- Guide roller for the toothed belts of a gantry. The belt's toothed side runs on it. Datum: the belt's middle plane and the roller's axis.
- Belt: 20 wide, 8 mm pitch. Its pitch line must run 29.1 from the axis; the tooth tips lie 4.1 inside that line. The belt must not wander off.
- Bearing: double row, 12 x 32 x 15.9, with the outer ring turning. Its outer face lies 8.5 from the middle plane.
- A fixed sleeve comes in from the other side. It is 24 in diameter up to 2 mm short of the bearing, and narrower from there.
- The nearest plate behind is 20 from the middle plane.
- Load: up to 2.7 kN across the axis, at about 400 rpm.
- Dry, with cardboard dust.
- 540 a year.

The belt sets the rim: 29.1 less 4.1 is a radius of 25, so the roller is 50 mm across. A plain rim will do, since it only guides. Flanges of 56 mm stand 22 apart and keep the 20 mm belt on. The whole width is 26, which clears the plate behind by 7 mm.

I turn it from 6061-T6 bar. Rim and bearing seat are cut in one chucking, so they run true to each other. The seat is 31.98 mm for a 32 mm ring, a light press, because a turning outer ring would creep in a loose one. It ends at a lip with a 27 mm bore, which stops the ring and clears the 24 mm sleeve.

The bearing's middle comes within 0.6 mm of the belt's, so the pull hardly tips it. On the seat, 2700 N over 32 x 15.9 mm is about 5 MPa, easy for aluminium.

CAD program (FreeCAD, mm):

```python
"""Idler."""

import FreeCAD as App
import Part
from FreeCAD import Vector

IDLER_D = 50
IDLER_W = 26
IDLER_FLANGE = 56
IDLER_BEARING = (12, 32, 15.9, 18)
IDLER_TOP = 8.5


def turned(profile):
    """Revolves points (radius, z) about z."""
    points = [Vector(r, 0, z) for r, z in profile]
    half = Part.Face(Part.makePolygon(points + points[:1]))
    return half.revolve(Vector(0, 0, 0), Vector(0, 0, 1), 360)


IDLER_OUTLINE = [(IDLER_FLANGE / 2, -IDLER_W / 2), (IDLER_FLANGE / 2, -11), (IDLER_D / 2, -11), (IDLER_D / 2, 11), (IDLER_FLANGE / 2, 11), (IDLER_FLANGE / 2, IDLER_W / 2)]
IDLER_GRIP = 0.02
LEAD_IN = 0.5


def idler_bore(bearing, width):
    """The bearing's seat, with a lip to stop on."""
    r, seat, lip = (bearing[1] - IDLER_GRIP) / 2, IDLER_TOP - bearing[2], bearing[1] / 2 - 2.5
    return [(bearing[1] / 2 + LEAD_IN, width / 2), (r, width / 2 - LEAD_IN), (r, seat), (lip, seat), (lip, -width / 2)]


result = turned(IDLER_OUTLINE + idler_bore(IDLER_BEARING, IDLER_W))
Part.show(result)
```
